An underwater robot's joints turn in aluminium forks. One side of each fork is a ring, and a round boss on the joint's end cover turns inside it. I want a plain bearing between the two.

The ring is 8 mm thick and at least 60 mm across, with a 51 mm bore. The boss is aluminium, 47 mm, and runs right through the ring. A flat shoulder on the cover faces the ring, 1.3 mm from its inner side; the two must never rub metal on metal.

Worst case is about 1000 N sideways, with the arm stretched out on deck. Motion is slow, at most 75 degrees a second, to and fro. It runs in sea water with no grease, and must go in after the joint is in its fork. 18 a year.

Sea water as the only lubricant and a soft aluminium boss call for a plastic sleeve. Acetal turns cleanly, takes up little water and runs well wet. Seat and bore are turned in one setting, so they stay concentric.

The outside is 51.08 mm, a light press into the ring. The bore is 47.25 mm. Pressing closes it by up to 0.08 mm, so about 0.17 mm of play stays for swelling. That leaves a wall of 1.9 mm.

Over the bore's length, 8.8 mm less its lead-in chamfer of 0.5 mm, 1000 N makes 1000 / (47 × 8.3) = 2.6 MPa, modest for acetal at this crawl.

A flange 0.8 mm thick and 58 mm across covers the ring's inner side. It leaves 0.5 mm to the cover's shoulder, and if the joint shifts, plastic touches first. A chamfer at the flange end of the bore lets the ring and its bush slide over the boss once the joint is in place. Another, on the outside at the far end, leads the bush into the ring.

The part in OpenSCAD (millimetres):

```openscad
// Trunnion bush.

$fn = 192;

LEAD = 0.5;  // lead-in chamfer
CHEEK = 8;
CHEEK_R = 30;
BOSS_D = 47;
BUSH_D = 51;
BUSH_FLANGE = 0.8;

module trunnion_bush() {
    bore = (BOSS_D + 0.25) / 2;
    seat = (BUSH_D + 0.08) / 2;

    rotate_extrude()
        polygon([
            [bore, -BUSH_FLANGE + LEAD],
            [bore + LEAD, -BUSH_FLANGE],
            [CHEEK_R - 1, -BUSH_FLANGE],
            [CHEEK_R - 1, 0],
            [seat, 0],
            [seat, CHEEK - LEAD],
            [seat - LEAD, CHEEK],
            [bore, CHEEK]
        ]);
}

trunnion_bush();
```
